In a machine that piles empty pallets, a cross head lies on two upright tubes, and a ram hanging from its middle lifts the pile. This part ends each upright, a tube of 120 x 50 mm with 4 mm walls, and receives the head, a tube 120 mm wide with a 3 mm bottom wall, by two M10 screws 70 mm apart on the centre line of the long side, put in from above. At the relief valve's setting the ram presses each upright down with 4.7 kN; the head must come off for service, and 60 of these parts are needed a year.

When it lifts, the ram presses the head down, so the screws locate it and carry little. What they need is thread, and a 4 mm tube has none to offer at its open end.

I close the tube with a 12 mm S235 plate of 120 x 50, flush with its outside, and weld it all round. The 4.7 kN passes straight through the plate into the walls beneath its edges. The thickness gives M10 screws slightly more than a diameter of thread, and they can run on into the hollow tube, so their length isn't critical.

The plate is laser-cut with 2 mm corners. A plain plate would close the tube, but the head couldn't be screwed to it. So two holes are drilled 8.5 mm and tapped M10 afterwards, right through the 12 mm, on the centre line of the long side and 35 mm either side of the middle. The program draws them at the thread's full 10 mm. A nut inside the tube would save the tapping, but nobody could reach it once the cap is welded.

CAD program (build123d, mm):

```python
"""Collector post cap."""

from collections import defaultdict, namedtuple
from build123d import *

STANDING = (Align.CENTER, Align.CENTER, Align.MIN)
Plate = namedtuple("Plate", "w h t")
ScrewHole = namedtuple("ScrewHole", "at along d depth tapped sunk")
CORNER = 2  # radius of laser-cut corners
COLLECTOR_POST_CAP = Plate(w=120, h=50, t=12)


def screw_holes(piece):
    """The clearance and tapped holes of the screw patterns that pass through this piece."""
    for along, d, depth, sunk in sorted({(hole.along, hole.d, hole.depth, hole.sunk) for hole in HOLES[piece]}):
        mouths = sorted(hole.at for hole in HOLES[piece] if (hole.along, hole.d, hole.depth, hole.sunk) == (along, d, depth, sunk))
        with Locations(*[Plane(mouth, z_dir=along).location for mouth in mouths]):
            Cylinder(d / 2, depth, align=STANDING, mode=Mode.SUBTRACT)
            if sunk:
                Cone(sunk / 2, 0, sunk / 2, align=STANDING, mode=Mode.SUBTRACT)


HOLES = defaultdict(set)
HOLES["Collector post cap"] = {ScrewHole(at=(x, 0, COLLECTOR_POST_CAP.t), along=(0, 0, -1), d=10, depth=COLLECTOR_POST_CAP.t, tapped=True, sunk=0)
        for x in (-35, 35)}  # M10 for the head's screws, drawn at the thread's full diameter

with BuildPart() as piece:
    with BuildSketch():
        RectangleRounded(COLLECTOR_POST_CAP.w, COLLECTOR_POST_CAP.h, CORNER)
    extrude(amount=COLLECTOR_POST_CAP.t)
    screw_holes("Collector post cap")

result = piece.part
```
